The car this wheel belongs to is a classroom model driven by one watt of sunlight, so low mass and low rolling drag matter. Need: 800 a year, four per car, all alike.

From the wheel's inner face, on its axis:

- Axle end 2 mm across, knurled to about 2.15 mm, its centre 25 mm above the floor.
- On the inner face a plastic flange backs the wheel and turns with it: 14 mm across on three wheels, and a 25 mm belt pulley on the fourth.
- Children should see that pulley's rim turn, at radius 10 to 12.5 mm, from outside.
- A 2.5 mm long collar follows outside; the axle leaves 7 mm for wheel and collar together.
- Up to 19 N presses up at the rim when a hand leans on the car.
- Smooth floors and dry pavement.

A flat disc is enough here, because the glued flange keeps it square. I cut it by laser from 3 mm MDF: light, cheap to nest on a sheet, and easy to glue. Paint covers the rest, but the glue area stays bare.

The diameter is 50 mm, set by the axle height. There is no tyre, which keeps drag and part count down but limits grip on polished floors.

Two opposite slots, 5 mm wide on a 12.5 mm radius, open the view from radius 10 to 15 mm. They show the pulley's rim and stay 3 mm clear of the 14 mm flange. Between them two bridges, 17 mm wide at the narrowest, carry the rim, with 10 mm of solid board outside the slots.

The bore is drilled to 1.9 mm for a press on the knurl, with a 0.3 mm countersink on the inner face, where the axle enters. Even without help from the flange, 19 N is only 19 / (2 x 3) = 3 MPa on the bore.

The model, in build123d:

```python
"""Wheel."""

from build123d import *

WHEEL_D = 50
WHEEL_T = 3
SLOT_R = 12.5
SLOT_W = 5
SLOT_ARC = 54  # between the centres of its round ends
WHEEL_BORE = 1.9  # pressed on the knurl
LEAD_IN = 0.3

with BuildPart() as wheel:
    with BuildSketch():
        Circle(WHEEL_D / 2)
        for middle in (0, 180):
            with BuildLine(mode=Mode.PRIVATE) as arc:
                CenterArc((0, 0), SLOT_R, middle - SLOT_ARC / 2, SLOT_ARC)
            SlotArc(arc.wire(), SLOT_W, mode=Mode.SUBTRACT)
    extrude(amount=WHEEL_T)
    with Locations(Plane.YX):  # the axle enters from the inner face
        CounterSinkHole(WHEEL_BORE / 2, WHEEL_BORE / 2 + LEAD_IN, counter_sink_angle=90)

result = wheel.part
```
